A drone's battery of about 12 kg is pulled up out of its bay by one hand, many times a day, and dropped back in. The handle stands on the flat top of the battery's lid, which is 300 mm long, and is held by two 4.2 mm tapping screws 125 mm either side of the middle; a key pad begins 23 mm from the lid's centre line and must stay free. A hard tug doubles the weight to about 240 N, hands may be wet with pesticide, the battery stands in the sun, and 30,000 are needed a year.

A low arch over the lid would add little height, but one that leaves 14 mm for the fingers is too low for a hand, as a bare finger can be 20 mm thick. So the underside stands 45 mm above the lid over the middle 120 mm, and the top 53 mm. I mould it in PA6-GF30 as a strap 26 mm wide, which spreads the load across the fingers and ends 10 mm short of the key pad. Its long edges are rounded by 2 mm, as sharp ones would press into the fingers under the battery's weight. In the middle it is 8 mm thick, and the draft takes about 0.4 mm off that toward its edges. Even if the feet held it no better than hinges at the screws, 250 mm apart, 240 N x 0.25 m / 4 = 15 N m on about 245 mm³ is 61 MPa; a strap 5.3 mm thick, with 107 mm³, would see 140 MPa. If the feet hold it fast, by bearing beyond the screws, they see at most 240 N x 0.25 m / 8 = 7.5 N m, and on the 106 mm³ beside a screw hole that is 71 MPa, and half of that in an ordinary lift. This nylon stands it when damp, at about 100 MPa, but hot sun leaves little to spare.

The feet are 6 mm thick, and flat between their rounded edges but for the draft, which lifts them there 0.2 mm off the lid; they reach 20 mm beyond the screws. A gloved grip must still be tested, and the tall arch stands up further to be knocked than a low one.

The mould parts along the middle of the strap's width. At 8 mm the strap cools slowly, and must be held long under pressure to keep voids small. The screw holes lie across that direction and are drilled.

The model, in FreeCAD:

```python
"""Battery handle."""

import math
import FreeCAD as App
import Part
from FreeCAD import Vector

LEFT, RIGHT = 1, -1
SIDES = (LEFT, RIGHT)
HANDLE_SPAN = 125
HANDLE_T = 6
HALF_WIDTH = 13
DRAFT = 1


def outline(points, y=0, inset=0):
    """A polygon with rounded corners; a third number on a point is its own radius."""
    corners = []
    for i, (x, z, r) in enumerate(points):
        before, after = points[i - 1], points[(i + 1) % len(points)]
        u = Vector(x - before[0], 0, z - before[1]).normalize()
        v = Vector(after[0] - x, 0, after[1] - z).normalize()
        # normals of the two sides, into the material
        n1, n2 = Vector(-u.z, 0, u.x), Vector(-v.z, 0, v.x)
        turn = 1 if u.x * v.z - u.z * v.x > 0 else -1
        center = Vector(x, y, z) + (n1 + n2) * (turn * r / (1 + n1.dot(n2)))
        reach = inset - turn * r
        middle = (n1 + n2).normalize()
        corners.append([center + n * reach for n in (n1, middle, n2)])
    edges = []
    for corner, following in zip(corners, corners[1:] + corners[:1]):
        edges.append(Part.Arc(*corner).toShape())
        edges.append(Part.LineSegment(corner[2], following[0]).toShape())
    return Part.Wire(edges)


def both(points):
    """The whole outline from its half on +X."""
    return [*points, *[(-p[0], *p[1:]) for p in points[::-1] if p[0]]]


def handle_holes():
    return [Part.makeCylinder(4.5 / 2, 9, Vector(s * HANDLE_SPAN, 0, -1)) for s in SIDES]


drilled = True

# 45 clear under the middle 120, for the fingers
arch = both([(HANDLE_SPAN - 45, 45, 30), (HANDLE_SPAN - 16, 0, 4), (HANDLE_SPAN + 20, 0, 2.5), (HANDLE_SPAN + 20, HANDLE_T, 2.5), (HANDLE_SPAN - 10.5, HANDLE_T, 8), (HANDLE_SPAN - 40.5, 53, 38)])
inset = HALF_WIDTH * math.tan(math.radians(DRAFT))
half = Part.makeLoft([outline(arch), outline(arch, -HALF_WIDTH, inset)], True, True)
long_edge = [e for e in half.Edges if e.CenterOfMass.y < -HALF_WIDTH + 0.01]
half = half.makeFillet(2, long_edge)  # the long edge, where the fingers bear
part = half.fuse(half.mirror(Vector(0, 0, 0), Vector(0, 1, 0))).removeSplitter()
if drilled:
    part = part.cut(handle_holes())

result = part
Part.show(result)
```
